The first axis of a robot is driven by a motor 110 mm to one side. Its pinion has 27 teeth of module 2, 18 wide. Design the wheel that it drives, for about 3:1, at 400 a year. The wheel sits on the reducer's hollow input, a 92 mm flange with six M6 threads on a 78 circle, and clears a standing tube of 50 mm. Its other end runs in a 60 x 78 x 10 ball bearing that begins 22 above the wheel's underside, in a boss whose face is 21 above it. At peak it carries 39 N m, at up to 960 rpm, in grease. Backlash of the pair is to be 0.1 mm. The shop can grind bores and seats but not tooth flanks.

With 27 teeth on the pinion, a centre distance of 110 mm at module 2 asks for 83 teeth, a ratio of 3.07. The peak tooth force is 39 N m / 0.083 m = 470 N on an 18 mm face, which is light. So the flanks need no case hardening, and no quench can distort them.

I turn the blank from tempered 42CrMo4, grind the bearing seat and hob the teeth last, located on that seat, so that teeth and bearing share one axis. Each tooth is thinned by 0.05 mm, half the pair's backlash.

A recess 92 mm wide and 2 mm deep centres the wheel on the input flange. The six screw heads are sunk in counterbores, because the boss turns past only 3 mm above the teeth. A 4 mm shoulder carries the bearing clear of the wheel, on a seat 0.02 mm over size. The 53 mm bore leaves 1.5 mm round the standing tube.

CAD program (CadQuery, mm):

```python
"""J1 centre gear."""

import math
import cadquery as cq


def polar(r, angle):
    return (r * math.cos(math.radians(angle)), r * math.sin(math.radians(angle)))


LEAD_IN = 0.5
SNUG = 0.02
MODULE, TEETH, WIDTH = 2, 83, 18
BACKLASH = 0.05  # off the tooth of each gear: a pair has 0.1, which at J1 is 0.05 at full reach
J1_GEAR_LOW = 259
J1_BEARING_SEAT = 281
J1_INPUT_FLANGE = 92
J1_BEARING = (60, 78, 10)
J1_TUBE = (44, 50)
SCREW, SCREW_CLEAR, SCREW_CIRCLE, SCREW_COUNT = 6, 6.6, 78, 6


def involute(module, teeth, backlash):
    """A spur gear's outline at 20 degrees, with a tooth on +X."""
    pitch = module * teeth / 2
    base, root, tip = pitch * math.cos(math.radians(20)), pitch - 1.25 * module, pitch + module

    def unwound(r):
        a = math.acos(min(base / r, 1))
        return math.degrees(math.tan(a) - a)

    def half(r):
        return 90 / teeth - math.degrees(backlash / 2 / pitch) + unwound(pitch) - unwound(r)

    radii = [root + (tip - root) * k / 5 for k in range(6)]
    outline = cq.Workplane("XY").moveTo(*polar(root, -half(root)))
    for k in range(teeth):
        middle = 360 * k / teeth
        outline = (
            outline.spline([polar(r, middle - half(r)) for r in radii[1:]], includeCurrent=True)
            .lineTo(*polar(tip, middle + half(tip)))
            .spline([polar(r, middle + half(r)) for r in radii[-2::-1]], includeCurrent=True)
            .lineTo(*polar(root, middle + 360 / teeth - half(root)))
        )
    return outline.close()


# Sits on the flange of the reducer's input, and runs in a bearing round the guard tube.
tip = MODULE * (TEETH + 2) / 2
bore = J1_TUBE[1] / 2 + 1.5
seat = (J1_BEARING[0] + SNUG) / 2
flange = J1_INPUT_FLANGE / 2
shoulder = J1_BEARING_SEAT - J1_GEAR_LOW
top = shoulder + J1_BEARING[2]
c = LEAD_IN
clear = 1  # the turned profile passes the tips of the teeth by this much

profile = [
    (bore, 2 + c),
    (bore + c, 2),
    (flange, 2),
    (flange, c),
    (flange + c, 0),
    (tip - c, 0),
    (tip + clear, c + clear),
    (tip + clear, WIDTH - c - clear),
    (tip - c, WIDTH),
    (seat + 2.5, WIDTH),
    (seat + 2.5, shoulder - c),
    (seat + 2.5 - c, shoulder),
    (seat, shoulder),
    (seat, top - c),
    (seat - c, top),
    (bore + c, top),
    (bore, top - c),
]
blank = cq.Workplane("XZ").polyline(profile).close().revolve(360, (0, 0), (0, 1))

gear = involute(MODULE, TEETH, BACKLASH).extrude(top).intersect(blank)

# screw holes and counterbores
result = (
    gear.copyWorkplane(cq.Workplane("XY", origin=(0, 0, WIDTH)))
    .polarArray(SCREW_CIRCLE / 2, 0, 360, SCREW_COUNT)
    .cboreHole(SCREW_CLEAR, 1.5 * SCREW + 2, SCREW + 0.5)
)
```
